One end of a flat X-ray detector needs a block that guides it in height and holds its cable socket. From the middle of the detector's end face, at its underside: x into the detector, y along the end, z up.

- Detector: M4 threads at y = ±114, z = 10.
- Two fixed 8 mm rods hang at x = −11.5, y = ±100, from arms at z = 58. Their 13 mm heads have their upper faces at z = 18 in mid-travel. The block slides 10 mm up and down on them and must lock.
- Socket: M12 panel type with a 15 mm nut and a boot that reaches 17 mm behind the panel's face, at y = −45, z = 39, facing outwards. Its lead enters the detector at the same place. The plug is straight and ends 36 mm out from the panel's face; its lead comes from above, outside the carriage wall.

A carriage wall comes within 57 mm of the end face; its lower edge is at z = 54.5 in mid-travel. The pipe passes about 20 mm below. The detector weighs 2 kg, half of it here, and travels round the pipe in any attitude, in rain. 20 a year.

Guides, socket seat, nut pocket and drains in one block would need several set-ups on a mill, and 20 a year pay for no mould. So it is printed in PA12 and dyed.

The block is 244 mm long, 23 mm wide and 48 mm high. The rods pass through 8.7 mm holes. Counterbores of 14 mm take their heads from below and end at z = 28, so the heads stop the block 10 mm down. Its top meets the arms 10 mm up. An M4 insert in each end takes a screw that locks against the rod.

The socket sits in a 4 mm wall, with a hexagonal pocket behind it that keeps the nut from turning. Water that gets in leaves through 4 mm drains. Those that open towards the pipe work only while the detector is above it. With them alone, the shelf described below would be a trough for 140 ml under the pipe, and the block's hollow would drain into a nut pocket without an outlet. So two 4 mm holes go through the shelf's top, at y = ±100, and a slot 4 mm wide goes through the 1.3 mm wall above the nut pocket and reaches the detector's end face. At the top of the travel the arm lies on that wall and would shut a round hole, but it ends 2.5 mm short of the end face and leaves that much of the slot open.

Below the plug a shelf, hollow from below with a 2.5 mm top and front, stands out 27 mm and shields the plug from the pipe's side. The total of 50 mm stays clear of the carriage wall. The straight plug would reach further: it would end 59 mm from the end face, 2 mm in under the wall, and its lead would have to turn back round the wall's lower edge. So the designer of the detector's lead is asked for an elbow plug instead, which stands out 25 mm and whose lead leaves upwards. It ends at 48 mm, 9 mm short of the wall, and the shelf covers its full length. The socket's key decides which way an elbow points, so the nut goes into its pocket in whichever of its six positions brings the key nearest. The last 30° at most are 0.08 mm of thread, which the socket's seal takes up.

The model, in OpenSCAD:

```openscad
// Plug cheek. x = 0 is the middle of the block's width, which is x = -11.5 from the detector's end face; y and z are as in the brief.

$fn = 96;
eps = 0.01;

CLEAR_4 = 4.5;
DETECTOR_Z = 184;
LIFT = 10;
ROD_Y = 100;
ROD = [8, 40];
ROD_HEAD = [13, 5.5];
TRAY_W = 240;
SKID_W = 23;
SKID_L = 244;
SKID_H = 48;
SKID_SCREW = [114, 10];
SKID_LOCK_Z = 39;
DUCT = [27, 30];
ARM_Z = DETECTOR_Z + SKID_H + LIFT;
DETECTOR_SOCKET = [-45, 39];
DRAIN_D = 4;
DRAIN_Y = 84;
WALL = 2.5;
SOCKET_D = 12;
SOCKET_WALL = 4;
SOCKET_PLAY = 0.3;
SOCKET_NUT = [15, 3];
ROD_DROP = ARM_Z - ROD[1] - DETECTOR_Z;
with_duct = true;
ends = [-1, 1];

// A hole down from z = 0, open at the top.
module drilled(d, depth) {
    translate([0, 0, -depth]) cylinder(d = d, h = depth + eps);
}

// A box between pairs of coordinates.
module block(x, y, z) {
    translate([x[0], y[0], z[0]])
        cube([x[1] - x[0], y[1] - y[0], z[1] - z[0]]);
}

// An outline through corners [x, y, radius], with its middle on x = 0.
module outline() {
    hull()
        for (side = ends) {
            translate([side * (SKID_L / 2 - 4), 4]) circle(4);
            translate([side * (SKID_L / 2 - 2), SKID_H - 2]) circle(2);
        }
}

difference() {
    union() {
        rotate([90, 0, 90])
            linear_extrude(SKID_W, center = true) outline();
        if (with_duct)
            block([-SKID_W / 2 - DUCT[0], -SKID_W / 2], [-TRAY_W / 2, TRAY_W / 2], [0, DUCT[1]]);
    }

    if (with_duct)
        block([-SKID_W / 2 - DUCT[0] + WALL, -SKID_W / 2], [-105, 105], [-eps, DUCT[1] - WALL]);
    block([-SKID_W / 2 + WALL, SKID_W / 2 + eps], [-88, 88],
          [WALL, SKID_H - (with_duct ? 18 : 0) - WALL]);

    for (side = ends) {
        translate([0, side * ROD_Y, 0]) rotate([180, 0, 0]) {
            drilled(ROD[0] + 0.7, SKID_H + eps);
            drilled(ROD_HEAD[0] + 1, ROD_DROP + LIFT);
        }
        translate([0, side * DRAIN_Y, 0]) rotate([180, 0, 0])
            drilled(DRAIN_D, WALL + eps);
        translate([0, side * SKID_L / 2, SKID_LOCK_Z]) rotate([-side * 90, 0, 0]) {
            drilled(5, 9);
            drilled(CLEAR_4, SKID_L / 2 - ROD_Y);
        }
        translate([SKID_W / 2, side * SKID_SCREW[0], SKID_SCREW[1]]) rotate([0, 90, 0])
            drilled(CLEAR_4, SKID_W);
        translate([-SKID_W / 2 - DUCT[0], side * SKID_SCREW[0], SKID_SCREW[1]]) rotate([0, -90, 0])
            drilled(8, SKID_W + DUCT[0] - 8);
    }

    if (with_duct) {
        translate([-SKID_W / 2, DETECTOR_SOCKET[0], DETECTOR_SOCKET[1]]) {
            rotate([0, -90, 0])
                drilled(SOCKET_D + SOCKET_PLAY, SOCKET_WALL + eps);
            // holds the socket's nut
            translate([SOCKET_WALL, 0, 0]) rotate([90, 0, 90])
                linear_extrude(SKID_W)
                    circle(r = (SOCKET_NUT[0] / 2 + 0.2) / cos(30), $fn = 6);
        }
        translate([SKID_W / 4, DETECTOR_SOCKET[0], DETECTOR_SOCKET[1]])
            drilled(DRAIN_D, SKID_H / 2);
        // Under the pipe the shelf and the nut pocket empty through their tops; the slot reaches out past the arm
        for (side = ends)
            translate([-(SKID_W + DUCT[0] - WALL) / 2, side * ROD_Y, DUCT[1]])
                drilled(DRAIN_D, 2 * WALL);
        block([SKID_W / 4, SKID_W / 2 + eps],
              [DETECTOR_SOCKET[0] - DRAIN_D / 2, DETECTOR_SOCKET[0] + DRAIN_D / 2],
              [DETECTOR_SOCKET[1], SKID_H + eps]);
    }
}
```
